- One of the two side walls of a gantry's leg, including the wheeled truck at its foot. This one faces the cutting area.
- Datum: the rail's top, under the middle of the beam.
- Above, the beam is 630 mm deep; its underside is 763 mm up.
- Below, two fixed axles of 25 mm pass through, 700 mm either side of the middle and 80 mm up. The wheels are 160 mm in diameter.
- A drive inside the truck reaches 176 mm up.
- Cross plates join the wall to its partner, 268 mm away. The truck's end plates have their outer faces 915 mm from the middle.
- Load: 3 kN a wheel, shared by both walls.
- Needed: 120 a year.

One plate from beam to axles avoids a joint between leg and truck, so the wall is laser-cut whole from 6 mm S235.

- **Top:** 630 mm wide, the full depth of the beam.
- **Leg:** straight down to 500 mm, then flaring to 1,010 mm at 240 mm. That leads the load outward toward the axles.
- **Truck:** 1,830 mm long, to meet the end plates. Its top at 240 mm clears the wheels, and its lower edge hangs 20 mm below the rail's top.
- **Corners:** the two on each flank are rounded, so that a bent front sheet can follow the edge.
- **Axle holes:** 25 mm, reamed after welding, because welding would pull finished holes out of line.

Each hole carries 1.5 kN on 25 x 6 mm, or 10 MPa. The thickness serves stiffness and welding more than strength.

The model, in CadQuery:

```python
"""Inner side."""

import cadquery as cq

BEARER_H = 196
SLEEPER_T = 16
RAIL_H = 107
RAIL_BASE = SLEEPER_T + BEARER_H
RAIL_TOP = RAIL_BASE + RAIL_H
BEAM_D = 630
BEAM_Z = 1082
LEG_T = 6
LEG_H = BEAM_Z - RAIL_TOP
LEG_KNEE = 500
LEG_FLARE = 1010
LEG_BEND = 8
TRUCK_L, TRUCK_TOP, TRUCK_BOTTOM = 1830, 240, -20
WHEELBASE = 1400
WHEEL_D = 160
B6205 = (25, 52, 15)


def both(half):
    return (-half, half)


LEG_LINE = [(BEAM_D / 2, LEG_H), (BEAM_D / 2, LEG_KNEE), (LEG_FLARE / 2, TRUCK_TOP), (TRUCK_L / 2, TRUCK_TOP)]
AXLES = [(y, WHEEL_D / 2) for y in both(WHEELBASE / 2)]

outline = [*LEG_LINE, (TRUCK_L / 2, TRUCK_BOTTOM)]
outline += [(-y, z) for y, z in reversed(outline)]
bends = cq.selectors.BoxSelector(
    (0, -LEG_FLARE / 2 - 1, TRUCK_TOP - 1),
    (LEG_T, LEG_FLARE / 2 + 1, LEG_KNEE + 1),
)

side = (
    cq.Workplane("YZ")
    .polyline(outline)
    .close()
    .extrude(LEG_T)
    .edges("|X")
    .edges(bends)
    .fillet(LEG_BEND)
)
axle_holes = cq.Workplane("YZ").pushPoints(AXLES).circle(B6205[0] / 2).extrude(LEG_T)

result = side.cut(axle_holes)
```
